Design the turning half of a prosthetic wrist, 300 a year, which joins the hand to a fixed ring whose front face is z 0, with z toward the elbow. It runs in an acetal bush, 32.92 mm in bore as fitted, which ends at z 7; a steel retainer is screwed on there with three M2.5 on a 21 mm circle and pulls with 172 N. An O-ring 30 × 1.5 mm must seal in the bush at z 4.4, and a 44 × 1 mm acetal washer lies in front of the ring to take tilt. Two nested wave springs, 33.2 mm in bore, sit in the ring round the journal and press that washer forward against the plug, which gives the 172 N. At z −8 the hand's chassis bolts on with four M3 on a 30 mm circle, centred in a 12 mm bore 5.5 mm deep. Two hand shells, bored 42.2 mm, take four radial M2 screws at z −4.5, at ±25° and 180 ± 25° from the back of the hand. A slip ring's 8 mm rubber sleeve and eight wires pass along the axis. The hand tilts it with up to 10 N m, in sweat.

The tilt decides the material and the lip. Ten newton metres over four M3 screws, each 10.6 mm from the tilting axis, is about 240 N a screw, pulled on threads in the plug; 7075 holds that with ease. It is turned from both ends and tapped in a jig. It still needs hard anodising, since its journal rubs in the acetal.

The journal is 32.84 mm, for 0.08 mm of play. Its groove is 30.5 mm at the bottom and 2 mm wide, which squeezes the O-ring by about 20 %.

In front, the body is 42 mm for the shells, with a lip of 44 mm and 1 mm thick. The lip stands 1.05 mm before the ring, so the 1 mm washer has 0.05 mm of play. So the lip turns clear of the ring until a hard tilt brings it to bear through the washer.

A spigot of 11.96 × 3 mm centres the chassis. The 7.8 mm bore grips the rubber sleeve and passes the wires.

The model, in CadQuery:

```python
"""Wrist plug."""

import math
import cadquery as cq

RUN = 0.04
COARSE = {2: 0.4, 2.5: 0.45, 3: 0.5}  # pitches of ISO metric threads
FLANGE_X = 8
BOLT_CIRCLE = 30
SPIGOT_D = 12
SPIGOT_LENGTH = 3
SHELL_SCREW_X = 4.5
SHELL_SCREW_CLOCKS = (-25, 25, 155, 205)
RING_WEB = 5.5
JOURNAL_D = 33
PLUG_D = 42
FRICTION_FLANGE = 1.5
RETAINER_CIRCLE = 21
JOURNAL_PLAY = 0.16
THRUST_D, THRUST_THICK, THRUST_PLAY, PLUG_LIP = 44, 1, 0.05, 1  # past 3.4 N m of tilt the plug's lip bears on the ring through this washer, after 0.07 degrees
PLUG_GAP = THRUST_THICK + THRUST_PLAY
SEAL_Z = 4.4
SEAL_GROOVE_D = 30.5
SEAL_GROOVE = 2
PLUG_BORE = 7.8


def polar(r, angle, centre=(0, 0)):
    return (centre[0] + r * math.cos(math.radians(angle)), centre[1] + r * math.sin(math.radians(angle)))


def on_circle(d, count, first=0):
    return [polar(d / 2, first + k * 360 / count) for k in range(count)]


RETAINER_SCREWS = on_circle(RETAINER_CIRCLE, 3)
WRIST_SCREWS = on_circle(BOLT_CIRCLE, 4, 45)
JOURNAL_END = RING_WEB + FRICTION_FLANGE


def plug_threads():
    """Places, size and depth of the threads for chassis, retainer and shells."""
    along = (1, 0, 0)
    return (([cq.Plane((x, y, -FLANGE_X), along, (0, 0, -1)) for x, y in WRIST_SCREWS], 3, 5.4),
            ([cq.Plane((x, y, JOURNAL_END), along, (0, 0, 1)) for x, y in RETAINER_SCREWS], 2.5, 4.5),
            ([cq.Plane((*polar(PLUG_D / 2, clock), -SHELL_SCREW_X), (0, 0, 1), (*polar(1, clock), 0)) for clock in SHELL_SCREW_CLOCKS], 2, 4.5))


flange = cq.Workplane("XY", origin=(0, 0, -FLANGE_X))
lip = cq.Workplane("XY", origin=(0, 0, -PLUG_GAP)).circle(THRUST_D / 2).extrude(-PLUG_LIP)
groove = (
    cq.Workplane("XY", origin=(0, 0, SEAL_Z - SEAL_GROOVE / 2))
    .circle(JOURNAL_D)
    .circle(SEAL_GROOVE_D / 2)
    .extrude(SEAL_GROOVE)
)

plug = (
    flange.circle(PLUG_D / 2).extrude(FLANGE_X - PLUG_GAP)
    .union(flange.circle((JOURNAL_D - JOURNAL_PLAY) / 2).extrude(FLANGE_X + JOURNAL_END))
    .union(flange.circle((SPIGOT_D - RUN) / 2).extrude(-SPIGOT_LENGTH))
    .union(lip)
    .faces("<Z or >Z").edges().chamfer(0.5)
    .cut(groove)
    .faces(">Z").workplane(origin=(0, 0, 0)).hole(PLUG_BORE)
)

for places, d, deep in plug_threads():
    for place in places:
        plug = plug.cut(cq.Workplane(place).circle(d / 2).extrude(-deep))
        plug = plug.cut(cq.Workplane(place).circle((d - COARSE[d]) / 2).extrude(-(deep + 1)))

result = plug
```
